Design the upright that 19-inch equipment is screwed to in a 22U cabinet; each cabinet has four, so 12,000 a year. From the cabinet's centreline, the column of EIA-310 holes (9.5 square, at 6.35, 22.225 and 38.1 in each 44.45 unit) stands at 232.55, and the opening must stay clear to 225. The upright bolts against side beams whose faces are 250 from the centreline. Their M6 cage nuts sit every 25 mm front to back, in rows 377.8 and 422.3 above and below mid-height. Support rails for heavy units, 446 wide, bolt to a second column of the same holes facing the centreline. There is 1,002 mm of height, and front and rear uprights must close to 140 between their faces. Each carries 2,000 N downward, and must be earthed through the beams' cage nuts.

At 12,000 lengths of 990 mm, nearly 12 km a year, a roll-formed strip pays for its rolls. I use 1.5 mm galvanised DX51D, punched flat before forming. Bare zinc gives the screws in the beams' earthing cage nuts their contact, which paint would block.

The section is a G, 62 deep, so two fit back to back inside 140. Its front flange reaches 24.25 in from the beam, to 225.75 from the centreline. That keeps the opening clear and leaves about 2 mm of steel beside the square holes. The rear edge turns in and then forward as a 22 mm lip, which stiffens the section and carries the second column of 66 holes.

Slots of 30 × 6.6 lie front to back in the web, one per unit. An M6 screw can move 12 mm either way, which covers the 25 mm pitch but for 1 mm. The weight bears on the slots' long sides: 2,000 / 4 = 500 N a screw, or 56 MPa on 6 × 1.5.

The part in FreeCAD (millimetres):

```python
"""Upright for 19-inch equipment.

The origin is at mid-length, where the front face meets the face that lies on the beams,
250 from the cabinet's centreline. x runs along the upright, y back from its front face
and z toward the centreline.
"""

import math

import FreeCAD as App
import Part
from FreeCAD import Vector

M6_HOLE = 6.6
U = 44.45
UNITS = 22
SQUARE = 9.5
HOLE_SPAN = 465.1
OPENING = 451.5
U_HOLES = (-15.875, 0, 15.875)
RAIL_T = 1.5
RAIL_L = 990
RAIL_X = 250
RAIL_D = 62
RAIL_FLANGE, RAIL_BACK, RAIL_LIP, LIP_HOLE = RAIL_X - OPENING / 2, 16.5, 22, 48
RAIL_SLOT, RAIL_SLOT_AT = (30, M6_HOLE), 22
U_MIDS = [U * (k - (UNITS - 1) / 2) for k in range(UNITS)]

RAIL_HOLES = [mid + step for mid in U_MIDS for step in U_HOLES]

t = RAIL_T
r = 2 * t  # outside bend radius; the inside radius is t


def line(y1, z1, y2, z2):
    """Straight edge of the profile, at the upright's -x end."""
    x = -RAIL_L / 2
    return Part.LineSegment(Vector(x, y1, z1), Vector(x, y2, z2)).toShape()


def bend(y, z, radius, start):
    """Quarter circle about (y, z), from the start angle in degrees, y toward z."""
    points = []
    for angle in (start, start + 45, start + 90):
        a = math.radians(angle)
        points.append(Vector(-RAIL_L / 2, y + radius * math.cos(a), z + radius * math.sin(a)))
    return Part.Arc(*points).toShape()


# Folded sheet: flange, web, back and lip
profile = Part.Wire([
    line(0, RAIL_FLANGE, 0, r),
    bend(r, r, r, 180),
    line(r, 0, RAIL_D - r, 0),
    bend(RAIL_D - r, r, r, 270),
    line(RAIL_D, r, RAIL_D, RAIL_BACK - r),
    bend(RAIL_D - r, RAIL_BACK - r, r, 0),
    line(RAIL_D - r, RAIL_BACK, RAIL_D - RAIL_LIP, RAIL_BACK),
    line(RAIL_D - RAIL_LIP, RAIL_BACK, RAIL_D - RAIL_LIP, RAIL_BACK - t),
    line(RAIL_D - RAIL_LIP, RAIL_BACK - t, RAIL_D - r, RAIL_BACK - t),
    bend(RAIL_D - r, RAIL_BACK - r, t, 0),
    line(RAIL_D - t, RAIL_BACK - r, RAIL_D - t, r),
    bend(RAIL_D - r, r, t, 270),
    line(RAIL_D - r, t, r, t),
    bend(r, r, t, 180),
    line(t, r, t, RAIL_FLANGE),
    line(t, RAIL_FLANGE, 0, RAIL_FLANGE),
])
rail = Part.Face(profile).extrude(Vector(RAIL_L, 0, 0))

# Square holes in the flange
flange_z = RAIL_X - HOLE_SPAN / 2
flange_holes = [
    Part.makeBox(SQUARE, 4 * t, SQUARE, Vector(x - SQUARE / 2, -2 * t, flange_z - SQUARE / 2))
    for x in RAIL_HOLES
]

# Square holes in the lip
lip_holes = [
    Part.makeBox(
        SQUARE, SQUARE, 4 * t,
        Vector(x - SQUARE / 2, LIP_HOLE - SQUARE / 2, RAIL_BACK - 2 * t),
    )
    for x in RAIL_HOLES
]

# Mounting slots in the web
slot_l, slot_w = RAIL_SLOT
w = slot_w / 2
y_low = RAIL_SLOT_AT - (slot_l - slot_w) / 2
y_high = RAIL_SLOT_AT + (slot_l - slot_w) / 2
outline = Part.Wire([
    Part.Arc(Vector(w, y_high, 0), Vector(0, y_high + w, 0), Vector(-w, y_high, 0)).toShape(),
    Part.LineSegment(Vector(-w, y_high, 0), Vector(-w, y_low, 0)).toShape(),
    Part.Arc(Vector(-w, y_low, 0), Vector(0, y_low - w, 0), Vector(w, y_low, 0)).toShape(),
    Part.LineSegment(Vector(w, y_low, 0), Vector(w, y_high, 0)).toShape(),
])
slot = Part.Face(outline).extrude(Vector(0, 0, t))
slots = [slot.translated(Vector(x, 0, 0)) for x in U_MIDS]

result = rail.cut(flange_holes).cut(lip_holes).cut(slots)
Part.show(result)
```
